- Covers the bottom, front and top of a sprung carriage behind a patient's back.
- Datum: front face of the carriage's front plate, at the centre of the arm that sticks out of it.
- The arm is 84 wide and 60 high. Its front end is bare when this cover goes on; a block 343 wide is screwed to it afterwards, and has to come off before the cover can.
- Front plate: M4 threads 77 up, 70 to each side.
- Top: two spacers end 159 up, with M4 threads 107 behind the datum, 80 to each side.
- A setting screw M8, 107 behind on the centre line, is turned from above with a hexagon key. At its highest setting its top is 167 up.
- Side covers, 250 apart over their outer faces, fill both ends. They are 223 high with front corners of radius 31, and meet in a collar 184 behind the datum.
- Lowest screw heads inside: 63 below the datum.
- Knocks from hands, daily disinfectant; no working load. 60 a year.

One sheet can cover three sides without a seam toward the patient. I cut it from 5 mm ABS and bend it hot, which needs no mould at 60 a year. Both bends have an inner radius of 31, so they follow the side covers, and at six times the thickness they are gentle for the sheet.

The wrap is 250 wide, flush with the covers. Its lower run passes 65 below the datum, 2 mm under the lowest screw heads. It slides on from the front, so the arm's opening can be a closed window of 86 x 62, with 1 mm all round.

Hot bends scatter more than folded metal. The four holes for M4 are therefore 5.0 wide. A 10 mm hole in the top lets the key reach the setting screw without taking the cover off. It also passes the screw itself, with 1 mm all round: at its highest this stands 3 mm out of the cover. There it also bars the cover's way, whose inner face lies 159 up. Before the cover slides on or off, the screw has to be turned down to 157 or lower: from its highest that is 8 turns, or 10 mm, and leaves 2 mm free.

CAD program (build123d, mm):

```python
"""Box wrap.

The solid's origin is the middle of its lower rear edge, on the outer face, with x toward the patient and z up.
The brief's datum lies at x = 184, z = 70.
"""

import math
from build123d import *

Y = Vector(0, 1, 0)
Z = Vector(0, 0, 1)
CUT = Mode.SUBTRACT
PITCH = {3: 0.5, 4: 0.7, 5: 0.8, 6: 1, 8: 1.25, 10: 1.5, 12: 1.75, 20: 2.5}
CORE = {3: 2.5, 4: 3.3, 5: 4.2, 6: 5, 8: 6.8, 10: 8.5, 12: 10.2}  # tap drills
CLEAR = {3: 3.4, 4: 4.5, 5: 5.5, 6: 6.6, 8: 9, 10: 11}
COUNTERBORE = {3: 6.5, 4: 8, 5: 10, 6: 11, 8: 15, 10: 18}
POINT = 0.3  # height of a 118 degree drill point over its diameter
REAMING = 0.2  # what a drill leaves for the reamer


def thread_of(hole):
    """The screw that passes through a clearance hole."""
    return next(m for m, d in CLEAR.items() if d == hole.d)


def first_drill(hole):
    """Diameter and full depth of the drill that opens a hole."""
    if hole.kind == "tapped":
        d = CORE[hole.d] if hole.pitch == PITCH[hole.d] else hole.d - hole.pitch
        return d, hole.depth + (3 * hole.pitch if hole.blind else 0)
    if hole.kind == "reamed":
        return hole.d - REAMING, hole.depth + (1 if hole.blind else 0)
    return hole.d, hole.depth


def spun(points):
    """A solid of revolution about Z through (radius, z) points."""
    corners = [Vector(r, 0, z) for k, (r, z) in enumerate(points) if (r, z) != points[k - 1]]
    return Solid.revolve(Face(Wire.make_polygon(corners)), 360, Axis.Z)


def drill(holes):
    """Cuts holes into the part in hand; threads are plain, at their major diameter."""
    cutters = []
    for hole in holes:
        r, (d, deep) = hole.d / 2, first_drill(hole)
        mouth = [(r, 0)]
        if hole.kind == "countersunk":
            mouth = [(hole.sink / 2, 0), (r, hole.sink / 2 - r)]
        if hole.kind == "counterbored":
            wide = COUNTERBORE[thread_of(hole)] / 2
            mouth = [(wide, 0), (wide, hole.sink), (r, hole.sink)]
        floor = [(d / 2, hole.depth), (d / 2, deep), (0, deep + POINT * d)] if hole.blind else [(0, hole.depth)]
        cutters.append(Plane(hole.at, z_dir=hole.along) * spun([(0, 0), *mouth, (r, hole.depth), *floor]))
    add(cutters, mode=CUT)


def both(half):
    return -half, half


def outline(*corners):
    """A sketch through (u, v) corners; a third number rounds that corner."""
    with BuildSketch(mode=Mode.PRIVATE) as sketch:
        points = [c[:2] for c in corners]
        turning = sum(a[0] * b[1] - a[1] * b[0] for a, b in zip(points, points[1:] + points[:1]))
        Polygon(*(points if turning > 0 else points[::-1]), align=None)
        for u, v, *radius in corners:
            if radius and radius[0]:
                fillet(sketch.vertices().sort_by_distance((u, v, 0))[0], radius[0])
    return sketch.sketch


def pad(us, vs, radius=0):
    """A rectangular sketch between two u and two v, with round corners."""
    (u0, u1), (v0, v1) = sorted(us), sorted(vs)
    return outline((u0, v0, radius), (u1, v0, radius), (u1, v1, radius), (u0, v1, radius))


class Strip:
    """The section of a folded sheet: straights and (angle, inner radius) bends in turn, along x of its flat."""

    def __init__(self, thickness, *run):
        self.t, self.flats, self.bends, self.length = thickness, [], [], 0
        place = Location()
        for item in run:
            x = self.length
            if isinstance(item, tuple):
                angle, radius = item
                k = 0.38 if radius <= thickness else 0.43 if radius <= 3 * thickness else 0.5
                self.length += math.radians(abs(angle)) * (radius + k * thickness)
                centre = thickness + radius if angle > 0 else -radius
                self.bends.append((x, self.length, angle, radius, k, place, centre))
                place = place * Pos(x, 0, centre) * Rot(0, -angle, 0) * Pos(-self.length, 0, -centre)
            else:
                self.length += item
                self.flats.append((x, self.length, place))

    def start(self, flat):
        return self.flats[flat][0]

    def end(self, flat):
        return self.flats[flat][1]

    def point(self, x, y, z=0.0):
        """Where a point of the flat lies after folding."""
        place = next(place for x0, x1, place in self.flats if x0 - 1e-6 <= x <= x1 + 1e-6)
        return (place * Pos(x, y, z)).position

    def normal(self, x):
        return self.point(x, 0, 1) - self.point(x, 0, 0)

    def laid(self, flat, origin, x_dir, z_dir):
        """The place that brings the middle of one flat's underside to origin."""
        x0, x1, place = self.flats[flat]
        return frame(origin, x_dir, z_dir) * (place * Pos((x0 + x1) / 2, 0, 0)).inverse()

    def band(self, width, radius=3):
        """The flat of a plain strap."""
        return pad((0, self.length), both(width / 2), radius)

    def fold(self, flat):
        """Adds the flat sketch, folded, to the part in hand."""
        face, walls = flat.faces()[0], []
        reach = (face.bounding_box().min.Y - 1, face.bounding_box().max.Y + 1)
        for x0, x1, place in self.flats:
            for wall in face.intersect(pad((x0, x1), reach).face()).faces():
                walls.append(place * Solid.extrude(wall, Z * self.t))
        for x0, x1, angle, _, _, place, centre in self.bends:
            for zone in face.intersect(pad((x0, x1), reach).face()).faces():
                y0, y1 = zone.bounding_box().min.Y, zone.bounding_box().max.Y
                section = Face(Wire.make_polygon([(x0, y0, 0), (x0, y1, 0), (x0, y1, self.t), (x0, y0, self.t)]))
                walls.append(place * Solid.revolve(section, abs(angle), Axis((x0, 0, centre), -Y if angle > 0 else Y)))
        add(walls)


def pierced(sketch, points, d):
    """A flat sketch with round holes."""
    with BuildSketch(mode=Mode.PRIVATE) as result:
        add(sketch)
        with Locations(*points):
            Circle(d / 2, mode=CUT)
    return result.sketch


def without(sketch, *windows):
    with BuildSketch(mode=Mode.PRIVATE) as result:
        add(sketch)
        for window in windows:
            add(window, mode=CUT)
    return result.sketch


def frame(origin, x_dir, z_dir):
    return Location(Plane(Vector(origin), x_dir, z_dir))


SPRING_X = 415
BOX_X, BOX_Y, BOX_Z, BOX_R, WRAP_T, WRAP_END = (303, 513), 125, (928, 1162), 36, 5, 492
NECK_Y = 42
NECK_Z = (968, 1028)
WRAP_SCREWS = [(SPRING_X, y) for y in both(80)]
FRONT_WRAP_SCREWS = [(y, 1075) for y in both(70)]
WRAP = Strip(WRAP_T, WRAP_END - BOX_X[0] - BOX_R, (90, BOX_R - WRAP_T), BOX_Z[1] - BOX_Z[0] - 2 * BOX_R, (90, BOX_R - WRAP_T), WRAP_END - BOX_X[0] - BOX_R)


def wrap_u(z):
    return WRAP.start(1) + z - BOX_Z[0] - BOX_R


WRAP_FLAT = pierced(without(WRAP.band(2 * BOX_Y, 2), pad((wrap_u(NECK_Z[0] - 1), wrap_u(NECK_Z[1] + 1)), both(NECK_Y + 1))),
                    [(wrap_u(z), y) for y, z in FRONT_WRAP_SCREWS] + [(WRAP.length - WRAP_END + x, y) for x, y in WRAP_SCREWS], CLEAR[4] + 0.5)
WRAP_FLAT = pierced(WRAP_FLAT, [(WRAP.length - WRAP_END + SPRING_X, 0)], 10)  # over the preload screw
strip = WRAP
flat = WRAP_FLAT
holes = ()

with BuildPart() as part:
    strip.fold(flat)
    if holes:
        drill(holes)

result = part.part
```
